Bare steel corners would cut the enamel of our motor coils where they turn round the teeth. This part covers each end face of the core; 20,000 a year.

Take the core's face as z 0, outward positive, and radii from the axis.
- Eighteen teeth, 5.4 wide, the first at 10°. Slots start at radius 23.7; tooth tips start at 37.8 and end at 40.
- Nine holes of 2 mm at radius 22, at 30° and every 40° on.
- Slot lining, 0.25 thick, stands 0.5 above the face beside each tooth.
- A metal flange 40.8 across stands inside, 7 high, with a circuit board on top.
- Magnets turn at radius 40.5.
- The coils are 1.2 mm wire, eleven turns on each tooth and five more over the outermost of them, wound in place through the gaps between teeth, and must not slip off inward or outward. The winding reaches 115 °C.

The part has to round the wire's path, hold it in radially and stay clear of the magnets. I mould it in PA6-GF30 V0, which stays stiff under the hot winding, and part the tool at the face that lies on the core.

Each tooth gets a crown of 2.95 mm radius: half the tooth plus the lining. The wire runs from lining to crown without a step. A groove under the crown avoids a thick lump of plastic.

A collar at radius 22.4 to 23.6 holds the coils on the inside. Lips 8.4 mm wide hold the first layer of wire on the outside, and leave nearly 5 mm between neighbours for the wire to pass. Both are 4.5 mm high, under the board at 7, with 1° of draft. The lips' corners reach radius 39.2, 1.3 mm from the magnets.

The lips hold the second layer too, by their upper corners. Its five turns pass over the lips at the middle of the tooth, up to 5.9 mm above the face, but come down behind them on both sides. Their arc is centred 0.5 mm above the face, and its outside has a radius of 5.4 mm; the lips' corners, 4.1 mm across and 4 mm up from that centre, are 5.7 mm from it.

The bore is 41.2 mm, to clear the flange. Nine tapered pegs, 2 mm long, locate it in the core.

CAD program (FreeCAD, mm):

```python
"""End insulator. Lies on a face of the stack: a round crown on each tooth for the end turns, between a collar and a lip."""

import math

import FreeCAD as App
import Part
from FreeCAD import Vector

TEETH, TOOTH_W = 18, 5.4
TOOTH_PITCH = 360 / TEETH
SLOT_ROOT_R = 23.7
TIP_ROOT_R = 37.8
PEGS = 9
PEG_R = 22
PEG_D = 1.8
PEG_L = 2
PEG_CLOCK = 1.5 * TOOTH_PITCH
LINER_T = 0.25
LINER_PROUD = 0.5
FIRST_TURN_R = 24.35
CROWN_R = TOOTH_W / 2 + LINER_T
INSULATOR_T, INSULATOR_BORE, LIP_H, LIP_W = 1.2, 41.2, 4.5, 8.4
DRAFT = 1
ORIGIN, AXIS_Z = Vector(0, 0, 0), Vector(0, 0, 1)


def half_section(points):
    """A profile of (radius, z) points to revolve about Z."""
    corners = [Vector(r, 0, z) for r, z in points]
    return Part.Face(Part.makePolygon(corners + corners[:1]))


def insulator_hollow():
    """The groove under a crown, which leaves a wall of 0.95 at the sides and 1.7 on top."""
    length = TIP_ROOT_R - FIRST_TURN_R - 1.5
    outer_end = Vector(FIRST_TURN_R + 0.3 + length, 0, 0)
    return Part.makeCylinder(CROWN_R - INSULATOR_T, length, outer_end, Vector(-1, 0, 0))


def lip_outline(inset, z):
    """The lip's rounded rectangle at height z, drawn in by inset on all sides."""
    corner_r = 0.3
    middle = TIP_ROOT_R + INSULATOR_T / 2
    dx, dy = INSULATOR_T / 2 - corner_r, LIP_W / 2 - corner_r
    centres = [(dx, dy), (-dx, dy), (-dx, -dy), (dx, -dy)]
    arcs = [
        Part.makeCircle(corner_r - inset, Vector(middle + x, y, z), AXIS_Z, 90 * i, 90 * (i + 1))
        for i, (x, y) in enumerate(centres)
    ]
    edges = []
    for i, arc in enumerate(arcs):
        following = arcs[(i + 1) % 4]
        edges += [arc, Part.makeLine(arc.Vertexes[-1].Point, following.Vertexes[0].Point)]
    return Part.Wire(edges)


lean = LIP_H * math.tan(math.radians(DRAFT))
ring, collar = SLOT_ROOT_R, SLOT_ROOT_R - INSULATOR_T

crown_start, crown_length = collar + 0.4, TIP_ROOT_R - collar
crown = Part.makeCylinder(
    CROWN_R, crown_length, Vector(crown_start + crown_length, 0, LINER_PROUD), Vector(-1, 0, 0)
)
crown = crown.common(Part.makeBox(crown_length, TOOTH_W, LIP_H, Vector(crown_start, -TOOTH_W / 2, 0)))
lip = Part.makeLoft([lip_outline(0, 0), lip_outline(lean, LIP_H)], True, True)
tooth = crown.fuse(lip).removeSplitter().cut(insulator_hollow())

section = [
    (INSULATOR_BORE / 2, 0),
    (ring - 0.1, 0),
    (ring - 0.1 - lean, LIP_H),
    (collar - 0.1 + lean, LIP_H),
    (collar - 0.1, INSULATOR_T),
    (INSULATOR_BORE / 2, INSULATOR_T),
]
insulator = half_section(section).revolve(ORIGIN, AXIS_Z, 360)
# the inner foot of the collar
foot = [
    e for e in insulator.Edges
    if isinstance(e.Curve, Part.Circle)
    and abs(e.Curve.Radius - (collar - 0.1)) < 1e-4
    and abs(e.CenterOfMass.z - INSULATOR_T) < 1e-4
]
insulator = insulator.makeFillet(0.4, foot)

teeth = [tooth.rotated(ORIGIN, AXIS_Z, (i + 0.5) * TOOTH_PITCH) for i in range(TEETH)]
peg = Part.makeCone(PEG_D / 2, PEG_D / 2 - 0.1, PEG_L, Vector(PEG_R, 0, 0), Vector(0, 0, -1))
pegs = [peg.rotated(ORIGIN, AXIS_Z, PEG_CLOCK + i * 360 / PEGS) for i in range(PEGS)]

result = insulator.multiFuse(teeth + pegs).removeSplitter()
Part.show(result)
```
